We need the mounting flange of a coaxial vacuum feedthrough, 1,000 a year. It holds a grounded jack on a KF40 port. All heights run from the sealing face toward the air.

- Port and clamp: 55 mm outside, rim 3 mm thick, then a 15° back that the clamp rides on for at least 6 mm inwards.
- Centring ring: needs a recess 41.2 mm across and 2.5 mm deep. It leaves everything inside 35 mm free.
- Jack body, 304L: 12.65 mm across, through the centre. Its head is 13.25 mm across and 0.6 mm thick, and ends flush with the sealing face.

The joint to the jack must be leak-tight and trap no gas. The cable pulls the jack outwards with 200 N, and sideways with 100 N at 29 mm. Service is 1×10⁻⁸ mbar and −100 to 300 °C, without zinc, cadmium or lead. The shop's lathe has no face-grooving tool.

304L matches the jack body, so the two weld cleanly and expand together. The flange is turned from bar in two chuckings. Land, rim, bore and the head's seat are cut in one of them, so that they run true.

The recess has to be milled. I make it 4.5 mm wide, from 41.2 down to 32.2 mm, which gives the cutter room and stays clear of the ring. The middle keeps its full height and guides the jack body over more than 4 mm.

The back rises at 15° from the 3 mm rim to 5 mm, which gives the clamp about 7 mm of slope after the rim's 0.6 radius. At least 2.3 mm of metal remains behind the recess.

The bore is 12.7 mm, with a 13.3 × 0.6 mm counterbore. The head bears on that step: 200 N over 11 mm² is 18 MPa. One weld on the vacuum side closes the seam and leaves the gap behind it open to air. The seam's edge stays sharp for the weld, which is to be tested under both loads.

CAD program (FreeCAD, mm):

```python
"""Flange."""

from math import cos, radians, sin, tan

import FreeCAD as App
import Part
from FreeCAD import Vector

EDGE = 0.15
FLANGE_D, FLANGE_T = 55, 5
RIM_T, RIM_R, BACK_ANGLE = 3, 0.6, 15
GROOVE_D, PLATEAU_D, GROOVE_DEPTH = 41.2, 32.2, 2.5
FLANGE_BORE, SEAM_D = 12.7, 13.3
BACK_D = FLANGE_D - 2 * (FLANGE_T - RIM_T) / tan(radians(BACK_ANGLE))
LIP_T = 0.6  # the lip seats in the flange, flush, and takes the cable's pull


def half_section(*points):
    """Outline of a round piece, from (diameter, z) points."""
    return Part.makePolygon([Vector(d / 2, 0, z) for d, z in points])


def corners(shape, *points):
    """Round edges of a turned piece at (diameter, z) points."""
    return [e for e in shape.Edges if isinstance(e.Curve, Part.Circle)
            and any(abs(e.Curve.Radius - d / 2) < 1e-4 and abs(e.Curve.Center.z - z) < 1e-4
                    for d, z in points)]


# rim fillet, tangent to the outer wall and to the sloped back
rim_angle = radians(90 - BACK_ANGLE)
rim_centre = Vector(FLANGE_D / 2 - RIM_R, 0, RIM_T - RIM_R * tan(rim_angle / 2))
rim_start, rim_mid, rim_end = [rim_centre + Vector(RIM_R * cos(a), 0, RIM_R * sin(a))
                               for a in (0, rim_angle / 2, rim_angle)]
rim = Part.Arc(rim_start, rim_mid, rim_end).toShape()

front = half_section((SEAM_D, 0), (PLATEAU_D, 0), (PLATEAU_D, GROOVE_DEPTH), (GROOVE_D, GROOVE_DEPTH),
                     (GROOVE_D, 0), (FLANGE_D, 0), (FLANGE_D, rim_start.z))
back = half_section((2 * rim_end.x, rim_end.z), (BACK_D, FLANGE_T),
                    (FLANGE_BORE, FLANGE_T), (FLANGE_BORE, LIP_T), (SEAM_D, LIP_T), (SEAM_D, 0))
section = Part.Face(Part.Wire(front.Edges + [rim] + back.Edges))

flange = section.revolve(Vector(0, 0, 0), Vector(0, 0, 1), 360)
flange = flange.makeChamfer(EDGE, corners(flange, (PLATEAU_D, 0), (GROOVE_D, 0), (FLANGE_D, 0),
                                          (FLANGE_BORE, FLANGE_T)))

result = flange
Part.show(result)
```
